This is the middle section of a small RC servo's case. It carries the motor, the sensor and the feet of both gear axles. Heights are from its lower seam, x from its centre. Outline there 29 × 13.4 mm; upper seam at 13.

- Motor, x 5.4: 12 mm across, 10 over flats, 12 long, front face up at 9.6, nose 4 × 0.8
- Gear pin 1.2 mm, x −0.7: foot at 10.1, gear above from 11.2; 10 N sideways
- Output axle 1.4 mm, x −7.3: 2.4 mm collar resting at 11.0; 16 N sideways, 30 N down
- Potentiometer round that axle: 9 mm wide, flat-sided toward +x, top at 9.8, 3.02 mm centring recess
- Board: upper face at −3.4; seat its lead end
- Lead seal: neck 5.2 × 3.0 mm, centred at 1.3, in the −x end
- Covers: 0.7 mm laps; four 1.4 mm screws at ±12.6, ±4.8

Dust, spray; 100,000 a year.

One moulding should place all three axes, because the gears run on their spacing. I mould the part in PA6-GF30 with a 1 mm deck from 9.8 to 10.8 and 0.5° draft.

A 3 mm hub through the deck does three jobs. Its 1.44 mm bore carries the output axle over about 2 mm, at 16 / (1.4 × 1.9) = 6 MPa, and its lower end centres the potentiometer. Its top takes the collar: 30 N on 2.4 mm² is 12 MPa.

The motor's nose enters a 4.02 mm hole. Ribs stand 0.06 mm off its flats to stop it turning, and adhesive takes up the play. Similar ribs key the potentiometer. Two more run on below the seam as fingers, down to the board's face.

The lead's notch is 4.8 × 2.6 mm, so it squeezes the seal 0.2 mm on each side. It opens at the seam, which lets the seal slide in with the board. The laps at both seams keep dust off a straight path. They don't stop spray: water creeps through their 0.06 mm of play. So both get a 0.3 mm bead of silicone sealant when the covers go on. Its section of 0.07 mm² fills the play's 0.06 × 0.7 = 0.04 mm². It is laid round the outside of each lip, at the foot, so that the surplus comes out of the case and stays off the gears. The lower bead runs up to the lead's seal on each side. The screw holes pass the seams inside the beads, so each screw gets a dab under its head. The sealant is a neutral-cure, low-volatile grade, because the acid kind corrodes copper and silicone vapour fouls the motor's brushes. Whoever opens the case cuts the beads and has to lay new ones.

CAD program (CadQuery, mm):

```python
"""Middle case. Z starts at the servo's base, 7 mm below the lower seam."""

import cadquery as cq
from math import radians, tan

CASE_L, CASE_W, CASE_R = 29, 13.4, 0.9  # at the lower seam, where it is widest
WALL, RIB, DRAFT = 1.0, 0.9, 0.5
LOWER_SEAM, UPPER_SEAM = 7, 20
EDGE_R, SEAM_BREAK = 0.3, 0.15
FLOOR_R, LEAD_IN = 0.25, 0.2  # inside corners, and chamfers at the mouths of seats
SCREW_X, SCREW_Y, POST_R = 12.6, 4.8, 1.6
SKIRT, LIP_H, LIP_PLAY = 0.5, 0.7, 0.06  # half-lap at both seams; silicone sealant fills its play
SCREW_HOLE = 1.55
DECK = 17.8  # top of the gear deck
LEAD_Z, NOTCH_W, NOTCH_R = 8.3, 4.8, 0.8
NOTCH_H = 2 * (LEAD_Z - LOWER_SEAM)
OUTPUT_X = -7.3
PIN_X = OUTPUT_X + 6.6
MOTOR_X = PIN_X + 6.1
FIRST_WHEEL_LOW = 18.2
END_PLAY = 0.1  # at each thrust face of a gear
RUN_PLAY = 0.04
SLIP, POCKET_PLAY = 0.02, 0.06  # round a pilot, and beside what is bonded in
PIN_D, PIN_L, PIN_Z, PIN_BOSS_R, PIN_PLAY = 1.2, 12, 17.1, 1.4, 0.01  # a push fit in deck and cover
BOSS_WALL = 1.2  # round the motor's nose
DRIVE_D = 1.4
BEARING_D, BEARING_LOW, BEARING_HIGH = 3, 16, 18  # the deck's hub, which the shaft runs in
MOTOR_D, MOTOR_FLATS, MOTOR_L, MOTOR_Z = 12, 10, 12, 16.6
MOTOR_BOSS_D = 4
MOTOR_BOSS_H = 0.8
PARTITION_H, MOTOR_RIB_H, POT_RIB_H, RIB_PITCH = 4.5, 7, 3.5, 3.4
MOTOR_RIBS_X, POT_RIBS_X = MOTOR_X + 0.5, OUTPUT_X + RIB_PITCH
POT_D = 9
POT_Z = DECK - WALL
PAD_T = 0.2
BOARD_Z = MOTOR_Z - MOTOR_L - MOTOR_BOSS_H - PAD_T  # the face toward the motor
LEDGE_X = 8.6
FINGER_T = 1.1
CORNERS = [(sx * SCREW_X, sy * SCREW_Y) for sx in (-1, 1) for sy in (-1, 1)]


def lean(z):
    """How far the draft has taken the walls in at this height."""
    return abs(z - LOWER_SEAM) * tan(radians(DRAFT))


def level(z, way=1):
    return cq.Workplane(cq.Plane((0, 0, z), (1, 0, 0), (0, 0, way)))


def outline(z, inset=0.0):
    """The case's outer contour at a height, or one that lies so far inside it."""
    inset += lean(z)
    contour = (
        cq.Sketch()
        .rect(CASE_L - 2 * inset, CASE_W - 2 * inset)
        .vertices()
        .fillet(max(CASE_R - inset, EDGE_R))
    )
    return level(z).placeSketch(contour)


def room(z, mouth):
    """The hollow between the walls and the four screw posts, in a part that opens at the height `mouth`."""
    inset = WALL + lean(z)
    post_r = POST_R + lean(z) - lean(mouth)
    wall_x, wall_y = CASE_L / 2 - inset, CASE_W / 2 - inset
    post_x, post_y = SCREW_X - post_r, SCREW_Y - post_r
    # one quarter of the contour: the ends of its lines and arcs by turns
    quarter = [
        (wall_x, post_y - EDGE_R),
        (wall_x - EDGE_R, post_y),
        (SCREW_X, post_y),
        (post_x, SCREW_Y),
        (post_x, wall_y - EDGE_R),
        (post_x - EDGE_R, wall_y),
    ]
    half = quarter + [(-x, y) for x, y in reversed(quarter)]
    points = half + [(-x, -y) for x, y in half]
    hollow = level(z).moveTo(*points[-1])
    for line_end, arc_end in zip(points[::2], points[1::2]):
        hollow = hollow.lineTo(*line_end).tangentArcPoint(arc_end, relative=False)
    return hollow.close()


def lead_in(x, diameter, z, way=1, size=LEAD_IN):
    """The chamfer at the mouth of a hole that runs from the height z upward (1) or downward (-1)."""
    return cq.Solid.makeCone(
        diameter / 2 + size,
        diameter / 2 - size - LEAD_IN / 2,
        2 * size + LEAD_IN / 2,
        cq.Vector(x, 0, z),
        cq.Vector(0, 0, way),
    )


def middle_room():
    """All that the middle case is hollowed by from below: its room, the rebate, the lead's notch and the screw holes."""
    sections = [room(LOWER_SEAM, LOWER_SEAM).val(), room(POT_Z, LOWER_SEAM).val()]
    notch = (
        cq.Workplane("YZ", origin=(-CASE_L / 2, 0, LEAD_Z))
        .rect(NOTCH_W, NOTCH_H)
        .extrude(1.5 * WALL, both=True)
        .edges("|X and >Z")
        .fillet(NOTCH_R)
    )
    hollow = (
        cq.Workplane(obj=cq.Solid.makeLoft(sections, True))
        .faces(">Z")
        .edges()
        .fillet(FLOOR_R)
        .union(outline(LOWER_SEAM, SKIRT).extrude(LIP_H))
        .union(notch)
    )
    for x, y in CORNERS:
        hollow = hollow.union(
            cq.Solid.makeCone(
                SCREW_HOLE / 2 + lean(UPPER_SEAM + LIP_H),
                SCREW_HOLE / 2,
                UPPER_SEAM + LIP_H - LOWER_SEAM,
                cq.Vector(x, y, LOWER_SEAM),
            )
        )
    return hollow


case = (
    outline(LOWER_SEAM)
    .extrude(UPPER_SEAM - LOWER_SEAM, taper=DRAFT)
    .faces("<Z or >Z")
    .edges()
    .chamfer(SEAM_BREAK)
    .union(outline(UPPER_SEAM, SKIRT + LIP_PLAY).extrude(LIP_H))
    .faces(">Z")
    .edges()
    .chamfer(SEAM_BREAK)
    .cut(middle_room())
    .cut(room(DECK, DECK).extrude(UPPER_SEAM + LIP_H - DECK))
)

# the motor's pocket: a partition, ribs on its flats and one behind it
side = CASE_W / 2 - WALL / 2
partition = (
    level(POT_Z, -1)
    .center(MOTOR_X - MOTOR_D / 2 - POCKET_PLAY - RIB / 2, 0)
    .rect(RIB, 2 * side)
    .extrude(PARTITION_H, taper=DRAFT)
)
motor_ribs = (
    level(POT_Z, -1)
    .center(MOTOR_RIBS_X, 0)
    .rarray(RIB_PITCH, side + MOTOR_FLATS / 2 + POCKET_PLAY, 2, 2)
    .rect(RIB, side - MOTOR_FLATS / 2 - POCKET_PLAY)
    .extrude(MOTOR_RIB_H, taper=DRAFT)
)
back_l = CASE_L / 2 - WALL / 2 - MOTOR_X - MOTOR_D / 2
back_rib = (
    level(POT_Z, -1)
    .center(MOTOR_X + MOTOR_D / 2 + POCKET_PLAY + back_l / 2, 0)
    .rect(back_l, RIB)
    .extrude(MOTOR_RIB_H, taper=DRAFT)
)
case = case.union(partition).union(motor_ribs).union(back_rib)

# ribs that key the potentiometer; adhesive takes up the play
pocket = POT_D / 2 + POCKET_PLAY
case = case.union(
    level(POT_Z, -1)
    .center(POT_RIBS_X, 0)
    .rarray(1, side + pocket, 1, 2)
    .rect(RIB, side - pocket)
    .extrude(POT_RIB_H, taper=DRAFT)
)

# two more run on past the seam as fingers, which seat the board's lead end and take a pull on the lead
for outside, end in ((side, LOWER_SEAM + LIP_H + END_PLAY), (pocket + FINGER_T, BOARD_Z)):
    case = case.union(
        level(POT_Z, -1)
        .center(-LEDGE_X, 0)
        .rarray(1, outside + pocket, 1, 2)
        .rect(FINGER_T, outside - pocket)
        .extrude(POT_Z - end, taper=DRAFT)
    )

# pads for the motor's face and the gear pin
motor_pad = level(MOTOR_Z).center(MOTOR_X, 0).circle(MOTOR_BOSS_D / 2 + BOSS_WALL).extrude(POT_Z - MOTOR_Z)
pin_boss = level(MOTOR_Z).center(PIN_X, 0).circle(PIN_BOSS_R).extrude(FIRST_WHEEL_LOW - END_PLAY - MOTOR_Z)

# the hub for the drive shaft; its lower end centres the potentiometer
hub = (
    level(BEARING_LOW)
    .center(OUTPUT_X, 0)
    .circle(BEARING_D / 2)
    .extrude(BEARING_HIGH - BEARING_LOW)
    .faces("<Z")
    .edges()
    .chamfer(LEAD_IN)
)
case = case.union(motor_pad).union(pin_boss).union(hub)

# the drive shaft's bearing in the deck, with its lead-in
drive_bore = (
    level(BEARING_LOW)
    .center(OUTPUT_X, 0)
    .circle((DRIVE_D + RUN_PLAY) / 2)
    .extrude(BEARING_HIGH - BEARING_LOW)
)
case = case.cut(drive_bore).cut(lead_in(OUTPUT_X, DRIVE_D + RUN_PLAY, BEARING_HIGH, -1, LEAD_IN / 2))

# the seat of the motor's nose, with the lead-in under the deck
motor_hole = level(MOTOR_Z).center(MOTOR_X, 0).circle((MOTOR_BOSS_D + SLIP) / 2).extrude(DECK - MOTOR_Z)
case = case.cut(motor_hole).cut(lead_in(MOTOR_X, MOTOR_BOSS_D, MOTOR_Z))

# the gear pin's hole
pin_hole = level(PIN_Z).center(PIN_X, 0).circle((PIN_D + PIN_PLAY) / 2).extrude(PIN_L)
case = case.cut(pin_hole).cut(lead_in(PIN_X, PIN_D, FIRST_WHEEL_LOW - END_PLAY, -1))

result = case
```
